Hidden in the upper end of a hollow actuator rod, this piece gives the end fork's screws something to hold. The rod's socket is threaded M45 x 1.5 and is 25 mm deep from its end face; below it the bore is 40 mm. Four M8 screws come through the fork on a 13 mm radius and reach 15.5 mm below the rod's end. They must pull the fork tight onto that end. A set screw through the rod's wall, 40 mm below the end, has to find something to bear on, so that the motor's 55 N m can't unscrew the joint. A ball screw inside the rod can come to within 59 mm of the end. The fork pulls with 6.8 kN in use and 53 kN at a runaway stop. Yearly need: 120.

At 53 kN each M8 screw pulls with 13 kN on a short thread, so I choose 42CrMo4 and turn the plug from bar.

The threaded part is 24 mm long in a 25 mm socket. The plug therefore lies 1 mm below the rod's end: the screws pull the fork against the rod, not against the plug, and their tension jams the M45 thread. They engage by 14.5 mm; the M8 holes are tapped 20 mm deep in a jig.

The set screw arrives 15 mm below the threaded part. A nose of 39.6 mm diameter and 22 mm length reaches past it and gives it a plain surface, so the fine thread isn't damaged. The nose ends 47 mm below the rod's end, 12 mm short of the ball screw's closest approach. Blackening is enough inside the closed rod.

The model, in build123d:

```python
"""Rod plug. z = 0 is the lower end of its threaded part, 25 mm below the rod's end face; z points toward the fork."""

import math
from build123d import *

PITCH = {3: 0.5, 4: 0.7, 5: 0.8, 6: 1, 8: 1.25, 10: 1.5, 12: 1.75}  # ISO coarse
ROD_BOLT_R = 13
CORNERS = (45, 135, 225, 315)
ROD_BORE = 40
PLUG_THREAD = 45
PLUG_L = 24
PLUG_TAP = 20
PLUG_NOSE_D = ROD_BORE - 0.4
PLUG_NOSE = 22
PLUG_OUT = [(PLUG_NOSE_D, -PLUG_NOSE, 1), (PLUG_NOSE_D, 0), (PLUG_THREAD, 0, 1.2), (PLUG_THREAD, PLUG_L, 1.2)]
HIGH = (Align.CENTER, Align.CENTER, Align.MAX)


def contour(outside, inside=None):
    """The closed half section of a turned piece, as (radius, z). Both lists hold (diameter, z) from the low end up; a third number chamfers that corner."""
    inside = inside or [(0, outside[0][1]), (0, outside[-1][1])]
    corners = [(Vector(d / 2, z), c[0] if c else 0) for d, z, *c in outside + inside[::-1]]
    points = []
    for k, (here, size) in enumerate(corners):
        beside = (corners[k - 1][0], corners[(k + 1) % len(corners)][0])
        points += [here + (other - here).normalized() * size for other in beside] if size else [here]
    return [(p.X, p.Y) for p in points]


def half_section(outside, inside=None):
    with BuildSketch(Plane.XZ) as sketch:
        Polygon(*contour(outside, inside), align=None)
    return sketch.sketch


def circle_of(radius, angles):
    return [(radius * math.cos(math.radians(a)), radius * math.sin(math.radians(a))) for a in angles]


def tapped(d, depth, pitch=None):
    """A blind tapped hole below z = 0, with its core drilled three pitches deeper."""
    pitch = pitch or PITCH[d]
    with BuildPart() as hole:
        Cylinder(d / 2, depth, align=HIGH)
        Cylinder(round(d - pitch + 0.01, 1) / 2, depth + 3 * pitch, align=HIGH)
    return hole.part


ROD_BOLTS = circle_of(ROD_BOLT_R, CORNERS)

with BuildPart() as plug:
    revolve(half_section(PLUG_OUT), Axis.Z)
    with Locations(*[(x, y, PLUG_L) for x, y in ROD_BOLTS]):
        add(tapped(8, PLUG_TAP), mode=Mode.SUBTRACT)

result = plug.part
```
